The open front of a leg actuator has moving forks that could catch fingers or clothes, and this cover closes it. Measure from the crank's pivot, X forward, Y sideways and Z up. The housing ends at X 22, is 70 wide, reaches down to Z −73 and has 18 mm bevels along its belly. Inside each wall a rebate runs from X 7 to 22 and Z −49 to −14, its face at Y ±32.5, with 3.5 mm radii where the face meets top and bottom. M3 × 6 countersunk screws come through the walls at X 13, Z −21 and −42. The crank's forks sweep a radius of 47 within Y ±28.4. A limb socket 44 wide points forward with its underside at Z −54, and swings up through 120°. In front of the forks stands a fixed hood, 23 wide, 55 from the pivot and up to Z −25. On the +Y side a magnetic ring 38 across turns with the crank, out to Y 29.35. The cover goes on last, when the limb is already fastened. It carries no load beyond knocks, and 16 are made a year.

The socket swings upward through the middle, so the cover can't be a closed dome. It becomes two cheeks joined by a chin below Z −56. The slot between them is 46 wide, 1 mm clear of the socket on each side and open at the top, so the cap can be brought in from below round a limb that is already fitted.

The cap alone doesn't keep fingers and clothes out. As the limb swings up, the slot opens: the forks can be reached above the hood and through gaps of 11.5 mm beside it, and the returning socket comes within 2 mm of the chin. So a sleeve of stretch fabric goes round housing, cap and limb, with a zip along the top, where it needn't stretch, so that it too can go on last. It is a piece of its own, asked of the actuator's designer, and the joint mustn't run without it. From chin to socket it spans 30 mm when the limb is straight and 165 mm at 120°. Loose cloth would be drawn into the slot, so the sleeve must be taut from the start, in a fabric that stretches to double its length. Its fixings on housing and limb stand 145 mm apart, measured over the chin with the limb straight, and 140 mm of cloth joins them; at 120° the 135 mm more draw it out to 280. The cheeks' rims, over 60 mm from the pivot, hold it off the forks, and their edges are sanded round after printing so that they don't fray it. It yields to a push, though: a finger pressed into the slot can still be crushed between socket and chin, so a warning must stand beside it. On the cap the cloth would hide it, so it is asked for on the sleeve, over each cheek, on a label sewn on by one edge so that the cloth can stretch beneath.

This shape has hollows from several sides and no heavy load, which suits printing in PA12 without tooling. Inside, a pocket of 50 mm radius clears the forks' tips by 3 mm. Elsewhere they pass closer: 0.6 mm under the pocket's roof at 120°, and 0.65 mm beside the tongues and the screws' tips. The magnetic ring clears a corner of the tongue on its side by 0.4 mm. The outside carries on the housing's bevels and tapers toward the front.

A tongue on each cheek slides into the housing's rebate, drawn with 0.05 of play a side. A print 65 wide can stray by 0.3, so each cheek may have to be pressed inward by 0.1; joined only at the chin, they give that much by hand. Each tongue holds two heat-set M3 inserts, as threads cut in nylon would wear with each removal. A row of nine shallow dimples marks each side.

CAD program (build123d, mm):

```python
"""End cap."""

import math
from build123d import *

SLIP = 0.05
HALF, BELLY, BEVEL, INNER = 35, -73, 18, 30
FRONT = 22
CAP_SCREWS, REBATE = [(13, -21), (13, -42)], (7, 32.5, -49, -14)  # from X, out to Y, from Z, to Z
CRANK_R = 38
EYE_R = 9
WASHER = (18.2, 32, 1.45)
BARREL_R = 20
END_PLAY = 0.4  # of the crank with its two washers between the housing's walls
CRANK_HALF = INNER - WASHER[2] - END_PLAY / 2
OUT_HALF = 18
OUT_BOTTOM = -50
SOCKET_WALL = 4
SOCKET_END = 68
SOCKET_HALF = OUT_HALF + SOCKET_WALL
SOCKET_BOTTOM = OUT_BOTTOM - SOCKET_WALL
CAP_SIDE = [(FRONT, 15), (65, 2, 5), (61, -22, 45), (42, -49, 30), (27, BELLY), (FRONT, BELLY)]
CAP_SLOT, CAP_LIP = SOCKET_HALF + 1, SOCKET_BOTTOM - 2
X, Y, Z = Vector(1, 0, 0), Vector(0, 1, 0), Vector(0, 0, 1)
CUT, KEEP = Mode.SUBTRACT, Mode.INTERSECT


def turn_at(before, corner, after):
    """Headings into and out of a corner, and its turn in radians (left is positive)."""
    a, b = (Vector(*corner[:2]) - Vector(*before[:2])).normalized(), (Vector(*after[:2]) - Vector(*corner[:2])).normalized()
    return a, b, math.atan2(a.cross(b).Z, a.dot(b))


def outline(corners):
    """A face from corners (a, b) or (a, b, radius)."""
    arcs = []
    for k, corner in enumerate(corners):
        p, (a, b, turn) = Vector(*corner[:2]), turn_at(corners[k - 1], corner, corners[(k + 1) % len(corners)])
        r = corner[2] if len(corner) > 2 else 0
        run = r * math.tan(abs(turn) / 2)
        arcs.append((p - a * run, p + (b - a).normalized() * r * (1 / math.cos(turn / 2) - 1), p + b * run) if run > 1e-6 else (p,))
    edges = []
    for arc, following in zip(arcs, arcs[1:] + arcs[:1]):
        if len(arc) == 3:
            edges.append(Edge.make_three_point_arc(*arc))
        if (following[0] - arc[-1]).length > 1e-6:
            edges.append(Edge.make_line(arc[-1], following[0]))
    face = Face(Wire(edges))
    return face if face.normal_at().Z > 0 else -face


def mirrored(half):
    return [*half, *[(-c[0], *c[1:]) for c in reversed(half) if c[0]]]


def rectangle(a0, a1, b0, b1, r=0):
    return outline([(a0, b0, r), (a1, b0, r), (a1, b1, r), (a0, b1, r)])


def disc(d, at=(0, 0)):
    return Face(Wire.make_circle(d / 2)).moved(Pos(*at))


def bevelled(half, bottom, bevel, top):
    """An actuator's section: upright sides and a bevelled belly."""
    return outline(mirrored([(half - bevel, bottom), (half, bottom + bevel), (half, top)]))


def _extrude(sketches, plane, way, start, end, mode, frame):
    sketches = sketches if isinstance(sketches, list) else [sketches]
    faces = [face.moved(frame * Pos(way * min(start, end)) * plane.location) for sketch in sketches for face in sketch.faces()]
    return extrude(faces, abs(end - start), dir=heading(frame, way), mode=mode)


def along_x(sketch, start, end, mode=Mode.ADD, frame=Location()):
    """Extrudes a sketch drawn in (y, z)."""
    return _extrude(sketch, Plane.YZ, X, start, end, mode, frame)


def along_y(sketch, start, end, mode=Mode.ADD, frame=Location()):
    """Extrudes a sketch drawn in (x, z)."""
    return _extrude(sketch, Plane.XZ, Y, start, end, mode, frame)


def along_z(sketch, start, end, mode=Mode.ADD, frame=Location()):
    """Extrudes a sketch drawn in (x, y)."""
    return _extrude(sketch, Plane.XY, Z, start, end, mode, frame)


def point(frame, *at):
    return (frame * Pos(*at)).position


def heading(frame, way):
    return point(frame, way) - frame.position


with BuildPart() as cap:
    along_y(outline(CAP_SIDE), -HALF, HALF)
    along_x(bevelled(HALF, BELLY, BEVEL, BARREL_R), FRONT, SOCKET_END, KEEP)
    along_z(outline([(FRONT, -HALF), (34, -HALF), (SOCKET_END, 4 - HALF), (SOCKET_END, HALF - 4), (34, HALF), (FRONT, HALF)]), BELLY, BARREL_R, KEEP)
    along_x(rectangle(-CAP_SLOT, CAP_SLOT, CAP_LIP, BARREL_R), FRONT, SOCKET_END, CUT)  # the limb swings here, under a fabric sleeve
    along_y(disc(2 * (CRANK_R + EYE_R + 3)) & outline([(0, BELLY), (SOCKET_END, BELLY), (SOCKET_END, -5), (FRONT, 12), (0, 12)]), -INNER, INNER, CUT)  # the crank's forks pass here
    tongue = rectangle(REBATE[0] + 2, FRONT + 4, REBATE[2] + 3.2, REBATE[3] - 3.2)
    for s in (-1, 1):
        along_y(tongue, s * (INNER - 1), s * (REBATE[1] - SLIP))
        along_y([disc(4, p) for p in CAP_SCREWS], s * CRANK_HALF, s * HALF, CUT)  # heat-set inserts M3
        along_y([disc(2, (FRONT + 7, 4 - 6 * k)) for k in range(9)], s * (HALF - 1), s * HALF, CUT)

result = cap.part
```
